A ball screw's M10 x 1 end needs a nut that clamps its bearings and stays put, yet comes off with ordinary tools. Take as datum the end of the hardened collar that it presses on, a flat ring from 10.45 to 11.6 mm in diameter. A fixed seal lies 0.7 mm below the datum, or as little as 0.2 mm with narrow bearings, in a bore of 20 mm whose mouth is 0.5 mm above the datum. The screw's thread ends 9 mm above it. Fitters use a 16 mm spanner and 5 N m, which clamps with 2,700 N; thrust can add up to 1,900 N. Locking is by a bought M3 x 3 set screw pressing a soft piece, 2.4 mm across and 1.5 mm long, onto the thread. The yearly need is 3,000, for dusty indoor machines.

Square bar of 16 mm gives the spanner its flats without milling, so the nut is sawn and turned from S235. It is 8 mm thick, leaving 1 mm of the screw's thread free.

Only a raised face, 12 mm across and 0.5 mm high, meets the collar. The body behind it stands further from the seal, and at 19 mm over corners it can dip into the 20 mm bore when the bearings are narrow.

The set screw goes through a corner, where the wall is 4.5 mm against 3 mm at the flats. That holds the 1.5 mm soft piece and the full 3 mm screw, flush with the outside.

On the collar's 19.9 mm² flat, clamp and full thrust would make 4,600/19.9 = 231 MPa. S235 yields at 235 MPa, so the margin is thin. I cut face and thread in one chucking, because a face out of square would load one side only. The nut is blackened.

CAD program (FreeCAD, mm):

```python
"""Locknut."""

import FreeCAD as App
import Part
from FreeCAD import Vector

EDGE = 0.3
JOURNAL_D = 10  # M10 x 1 thread, drawn as a plain hole of its nominal diameter
LAND = 12
COLLAR_EDGE = 0.2
NUT_FLATS = 16
NUT_D = 19
NUT_T = 8
NUT_MOUTH = 12
NUT_FACE_D = LAND  # raised face against the collar, clear of the seal
NUT_FACE_H = 0.5
SET_D = 3
SET_Z = (NUT_T + NUT_FACE_H) / 2
SET_ANGLE = 45  # in a corner of the nut


def radial(r):
    """A place on the set screw's axis in the nut, z pointing outward."""
    turn = App.Placement(Vector(0, 0, 0), App.Rotation(Vector(0, 0, 1), SET_ANGLE))
    return turn * App.Placement(Vector(r, 0, SET_Z), App.Rotation(Vector(0, 1, 0), 90))


def rim(part, diameter, z):
    """The circular edge of this diameter at this height."""
    circles = [e for e in part.Edges if isinstance(e.Curve, Part.Circle) and abs(e.CenterOfMass.z - z) < 0.01]
    return [e for e in circles if abs(2 * e.Curve.Radius - diameter) < 0.01]


nut = Part.makeCylinder(NUT_D / 2, NUT_T - NUT_FACE_H, Vector(0, 0, NUT_FACE_H))
nut = nut.makeChamfer(EDGE, rim(nut, NUT_D, NUT_FACE_H) + rim(nut, NUT_D, NUT_T))
nut = nut.common(Part.makeBox(NUT_FLATS, NUT_FLATS, NUT_T, Vector(-NUT_FLATS / 2, -NUT_FLATS / 2, 0)))
nut = nut.fuse(Part.makeCylinder(NUT_FACE_D / 2, NUT_FACE_H)).removeSplitter()

# 90 degree countersink, as deep as it is wide
sink = (NUT_MOUTH - JOURNAL_D) / 2
nut = nut.cut(Part.makeCylinder(JOURNAL_D / 2, NUT_T))
nut = nut.cut(Part.makeCone(JOURNAL_D / 2, NUT_MOUTH / 2, sink, Vector(0, 0, NUT_T - sink)))
nut = nut.makeChamfer(COLLAR_EDGE, rim(nut, JOURNAL_D, 0))

nut = nut.cut(Part.makeCylinder(SET_D / 2, NUT_D).transformed(radial(0).toMatrix()))

result = nut
Part.show(result)
```
